- Carries a cantilevered parts tray from a pedestal. Two work side by side, 110 mm between centres.
- Datum: the face of a steel mounting plate, to which one end is welded. The other end is welded to the tray's frame, 323 mm out. That frame is 60 mm high.
- An 8 mm gusset runs beneath it from the plate and ends 263 mm out.
- Load: 500 N of parts and a 45 kg tray, 940 N together, 718 mm out. It acts 60 mm to one side of the middle between the two.
- Machine shop air, coolant mist.
- 800 needed a year.

The load's offset matters most. It acts 5 mm outside the centreline of one arm, so that arm takes it all: 940 × 115/110 = 983 N.

The bare section is worst where the gusset ends. There the moment is 983 × 455 mm = 447 N m. A 30 × 60 × 3 mm tube on edge has a section modulus of 7.1 cm³, so it sees 63 MPa, about a quarter of S235's yield. At the plate the same tube alone would see 100 MPa at its weld, which is why the gusset belongs there.

The 60 mm height matches the tray's frame, so top and bottom run through flush. The piece is stock rectangular tube, sawn square to 323 mm with no holes. It is welded into the tray frame and coated with it.

CAD program (build123d, mm):

```python
"""Support arm."""

from build123d import *

COLUMN = 180
TRAY_FROM = 425
TRAY_TUBE = (30, 60, 3)
MOUNT_T = 12


def drill(*patterns):
    for h in patterns:
        rows = [-h.drill_depth, h.drill_d] * (h.drill_depth > h.depth) + [-h.depth, h.d]
        if h.counterbore:
            rows += [-h.counterbore[1], h.counterbore[0]]
        wall = steps(*rows, (h.d - h.countersink) / 2) + [(h.countersink + 0.4, 0.2)] if h.countersink else steps(*rows, 0.2)
        hole = Solid.revolve(half_section([(0, rows[0]), *wall, (0, 0.2)]).face(), 360, Axis.Z)
        with Locations(*h.places):
            add(hole, mode=Mode.SUBTRACT)


def half_section(points, lead_in=0):
    """Half a turned piece, from (diameter, z) corners taken anticlockwise; its outside corners get the lead-in chamfer."""
    points = [Vector(d / 2, z) for d, z in points]
    outline = []
    for before, corner, after in zip(points[-1:] + points, points, points[1:] + points[:1]):
        a, b = corner - before, after - corner
        size = min(lead_in, 0.4 * a.length, 0.4 * b.length)
        if size > 0.15 and corner.X > 0 and a.normalized().cross(b.normalized()).Z > 0.99:
            outline += [corner - a.normalized() * size, corner + b.normalized() * size]
        else:
            outline.append(corner)
    with BuildSketch(Plane.XZ) as section:
        Polygon(*outline, align=None)
    return section.sketch


def steps(*rows):
    """Corners of a stepped outline: z, diameter, z, diameter, ..., z."""
    return [(rows[k], rows[k + side]) for k in range(1, len(rows), 2) for side in (-1, 1)]


def box_tube(w, h, wall, length, *patterns, mitred=False):
    """Hollow section along x, about its middle; mitred, its long side lies at -y."""
    with BuildPart() as tube:
        with BuildSketch(Plane.YZ):
            RectangleRounded(w, h, 1.5 * wall)
            RectangleRounded(w - 2 * wall, h - 2 * wall, 0.5 * wall, mode=Mode.SUBTRACT)
        extrude(amount=length / 2, both=True)
        if mitred:
            with BuildSketch():
                Trapezoid(length + 2, w + 2, 45)
            extrude(amount=h, both=True, mode=Mode.INTERSECT)
        drill(*patterns)
    return tube.part


result = box_tube(*TRAY_TUBE, TRAY_FROM - COLUMN / 2 - MOUNT_T)
```
